At each corner of a robot's brick clamp a loose upright rod touches the deck first and slides up. This part guides the rod and carries the sensor that sees it move.

- It mounts on the inner side of an upright strip, 6 mm thick, by two M6 x 20 screws set 22 mm apart, one above the other.
- The rod is 10 mm thick, with a 16 mm head that rests on top of this part. Its axis is 95 mm from the strip, and it reaches 264 mm down.
- The rod's tip may wander about 2 mm.
- The sensor lies beside the head, toward the strip, on two M3 screws 22 and 34 mm from the rod's axis.
- A cylinder stands 18.5 mm from that axis on one side. On the same side, within 28 mm of the strip, the edges of an end plate and a finger stand only 17 mm out from the axis.

Dust and wet clay; 800 a year.

Guidance decides the height. A 10.3 mm hole, 40 mm long, lets the 264 mm rod tip by 0.3 / 40 x 264 = 2 mm, and still leaves play for dust.

The block is a 120 mm length of 30 x 40 mm bar in 6061-T6. At 30 mm wide it reaches 15 mm from the rod's axis and clears the cylinder by 3.5 mm, and the end plate and finger by 2 mm. The rod's hole is 25 mm from the free end, so there is metal all round the head's seat.

The sawn end bears on the strip. Its two M6 threads are 16 mm deep, and the screws use 14 mm of them. Two M3 threads, 8 mm deep, in the top face hold the sensor level with the rod's head. All holes are drilled from two faces, and the piece is tumbled to break its edges.

The model, in FreeCAD:

```python
"""Feeler block."""

import FreeCAD as App
import Part
from FreeCAD import Vector

PITCH = {3: 0.5, 6: 1}


def drilled(place, axis, d, depth):
    return Part.makeCylinder(d / 2, depth, place, axis)


def tapped(place, axis, size, depth):
    core = size - PITCH[size]
    thread = drilled(place, axis, size, depth)
    return thread.fuse(drilled(place, axis, core, depth + 3 * PITCH[size]))


LENGTH, W, H = 120, 30, 40  # sawn stock along x, centred
FEELER_D = 10
FEELER_SEAT, SENSOR_SCREWS = Vector(-35, 0, 20), [Vector(22, 0, 0), Vector(34, 0, 0)]
DOWN = Vector(0, 0, -1)

bar = Part.makeBox(LENGTH, W, H, Vector(-LENGTH / 2, -W / 2, -H / 2))

# screws
cuts = [tapped(Vector(60, 0, z), Vector(-1, 0, 0), 6, 16) for z in (-11, 11)]
# feeler
cuts.append(drilled(FEELER_SEAT, DOWN, FEELER_D + 0.3, 40))
# sensor screws
cuts += [tapped(FEELER_SEAT + s, DOWN, 3, 8) for s in SENSOR_SCREWS]

result = bar.cut(cuts).removeSplitter()
Part.show(result)
```
